In a bicycle's threaded headset, this piece screws down the fork's steerer and takes the play out of the steering bearings. Datum: the top face of the upper bearing.
- Steerer: 1 inch × 24 thread.
- Bearing: 30 mm bore, 42 mm outside, 7 mm thick, with rubber seals. Its inner ring is 33.8 mm across at the face. It sits flush in a cup 45 mm across, which stays still while this piece turns.
- Above it, from 10 mm up, sit a flat washer 34 mm across and a locknut.
- Mechanics have 32 mm headset spanners.
- It carries about 2 kN sideways in hard braking.
- Rain must be kept off the bearing.
- 20,000 a year, in bright metal.

Three jobs are stacked in one turned ring of 6061-T6, polished on the outside.

Lowest is a sleeve that reaches 6.5 mm into the bearing and carries the side load on about 30 × 6.5 mm, only 10 MPa. It is 0.01 mm tight, and the thread draws it in as the piece is screwed down. Then comes a shoulder 33 mm across and 1 mm high, which presses on the inner ring alone. If it were as wide as the cup, it would rub on the outer ring.

Above the shoulder the piece spreads to 49 mm and covers bearing and cup with a 1 mm gap. The top slopes, so that water runs off. A cover of the cup's own 45 mm would leave the gap open all round, and water running down its edge could creep through onto the bearing. So the edge turns down in a lip 1.5 mm thick, which hangs 2 mm below the cup's top and clears its side by 0.5 mm. Water running off the cover leaves it there, below the gap. A little can still creep up inside the lip, so the space under the cover is packed with waterproof grease at assembly, and the bearing's rubber seals guard its balls. The last 4.5 mm is a 32 mm hexagon. The thread runs the full 16.5 mm.

CAD program (FreeCAD, mm):

```python
"""Top race."""

import math
import FreeCAD as App
import Part
from FreeCAD import Vector

FIT = 0.01  # interference of the bearing seats
STEERER_D = 25.4
HEAD_AF, RACE_HEX, RACE_H = 32, 5.5, 10
LIP_BORE, LIP_D, LIP_H = 46, 49, 2  # hangs round the 45 cup; the space inside is packed with grease at assembly
edge = 0.4

bore = STEERER_D / 2
seat = (30 + FIT) / 2

# half the section, up the outside and down the inside; square outer edges are chamfered
profile = [
    (bore, -6.5 + edge),
    (bore + edge, -6.5),
    (seat - edge, -6.5),
    (seat, -6.5 + edge),
    (seat, 0),
    (33 / 2, 0),
    (33 / 2, 1),
    (LIP_BORE / 2, 1),
    (LIP_BORE / 2, -LIP_H + edge),
    (LIP_BORE / 2 + edge, -LIP_H),
    (LIP_D / 2 - edge, -LIP_H),
    (LIP_D / 2, -LIP_H + edge),
    (LIP_D / 2, 3.3),
    (36 / 2, 5.5),
    (36 / 2, RACE_H - edge),
    (36 / 2 - edge, RACE_H),
    (bore + edge, RACE_H),
    (bore, RACE_H - edge),
]

section = Part.Face(Part.makePolygon([Vector(x, 0, z) for x, z in profile + profile[:1]]))
race = section.revolve(Vector(0, 0, 0), Vector(0, 0, 1), 360)
race = race.makeFillet(
    2,
    [e for e in race.Edges if isinstance(e.Curve, Part.Circle) and abs(e.Curve.Center.z - 3.3) < 0.01],
)

# everything outside the hexagon
corner = HEAD_AF / 2 / math.cos(math.pi / 6)
hexagon = Part.makePolygon(
    [
        Vector(corner * math.cos(i * math.pi / 3), corner * math.sin(i * math.pi / 3), RACE_HEX)
        for i in [0, 1, 2, 3, 4, 5, 0]
    ]
)
head = Part.Face(hexagon).extrude(Vector(0, 0, RACE_H - RACE_HEX))
flats = Part.makeCylinder(HEAD_AF, RACE_H - RACE_HEX, Vector(0, 0, RACE_HEX)).cut(head)

result = race.cut(flats)
Part.show(result)
```
